- Door half of a hinge on a 20 kg sheet-steel door. Two per door, one near the top and one near the bottom; 3,000 a year.
- Datum: pin axis at mid-height of the hinge; x into the door, y towards the door's front, mm.
- Pin 5.8 in diameter. The cabinet's knuckle fills 9.5 above and below the datum; the whole hinge is 38 high.
- Door side wall: inner face at x 3. Top or bottom wall: inner face 39 above or below the datum. These 1 mm walls are not joined at the corner.
- Inside the door, y runs from 14.5 to 70.5. Insulation starts at x 24.5.
- Loads: 200 N down if one hinge carries everything, and 90 N along x.

Thin door walls that do not meet at the corner cannot carry a hinge on their own, so this leaf also ties them together. It is S355 steel, 2.5 mm thick, laser-cut, bent and curled.

Inside the door it forms a channel 78 mm high and 50 mm deep. Its back lies on the side wall and one leg lies on the top or bottom wall, ready for spot welds. Because the channel is symmetrical, the same piece fits both corners.

Two tails, 17.5 mm long, lead to knuckles curled round a 6 mm bore. The upper is 9.5 mm high and rests on the cabinet's knuckle. The lower is 8.5 mm, which leaves 1 mm of play so that it never binds.

The upper tail takes the weight: 200 × 17.5 / 37.6 mm³ = 93 MPa. The sideways pull adds 90 × 17.5 / 18.8 = 84 MPa. Even added up, that is half the yield of S355.

The part in FreeCAD (millimetres):

```python
"""Door leaf. A channel that ties the shell's side wall to its top or bottom wall.

The origin is the brief's datum, but x and y run the other way: x out of the door, y towards its back.
"""

import FreeCAD as App
import Part
from FreeCAD import Vector

HEIGHT = 850
THIN = 1
FLANGE = 20
CURL = 290
HINGE_PITCH = 770
HINGE_H = 38
KNUCKLE_H = 19
HINGE_T = 2.5
HINGE_BORE = 6
BRACE_H, BRACE_W, BRACE_TAIL = HEIGHT - HINGE_PITCH - 2 * THIN, 50, 17.5  # the door leaf's channel inside the shell, and its distance from the pin
DOWN = App.Rotation(Vector(1, 0, 0), 180)


def folded(tip, x, z, t, width, inside=1):
    """Sheet bent along a middle line, with an inside radius of so many thicknesses."""
    def block(grow, radius):
        box = Part.makeBox(x + grow - tip, width, 2 * (z + grow), Vector(tip, -width / 2, -z - grow))
        corners = [e for e in box.Edges
                   if abs(e.CenterOfMass.x - x - grow) < 1e-6 and abs(e.CenterOfMass.y) < 1e-6]
        return box.makeFillet(radius, corners)

    return block(t / 2, (inside + 1) * t).cut(block(-t / 2, inside * t))


def curl(bore, t, tail, width):
    """A hinge's knuckle about z, whose tail leaves on the -x side toward +y."""
    x0, x1 = -bore / 2 - t, -bore / 2
    profile = Part.Face(Part.makePolygon([
        Vector(x0, 0, -width / 2),
        Vector(x1, 0, -width / 2),
        Vector(x1, 0, width / 2),
        Vector(x0, 0, width / 2),
        Vector(x0, 0, -width / 2),
    ]))
    knuckle = profile.revolve(Vector(0, 0, 0), Vector(0, 0, 1), CURL)
    return knuckle.fuse(Part.makeBox(t, tail, width, Vector(x0, 0, -width / 2))).removeSplitter()


arm, x, z = (HINGE_H - KNUCKLE_H) / 2, -(HINGE_BORE + HINGE_T) / 2, (BRACE_H - HINGE_T) / 2
tip = -HINGE_BORE / 2 - FLANGE

upper = curl(HINGE_BORE, HINGE_T, BRACE_TAIL, arm)
upper.Placement = App.Placement(Vector(0, 0, (HINGE_H - arm) / 2), DOWN)
lower = curl(HINGE_BORE, HINGE_T, BRACE_TAIL, arm - 1)
lower.Placement = App.Placement(Vector(0, 0, (arm - 1 - HINGE_H) / 2), DOWN)
channel = folded(tip, x, z, HINGE_T, BRACE_W, inside=1.5)
channel.translate(Vector(0, -BRACE_TAIL - BRACE_W / 2, 0))

result = channel.multiFuse([upper, lower]).removeSplitter()
Part.show(result)
```
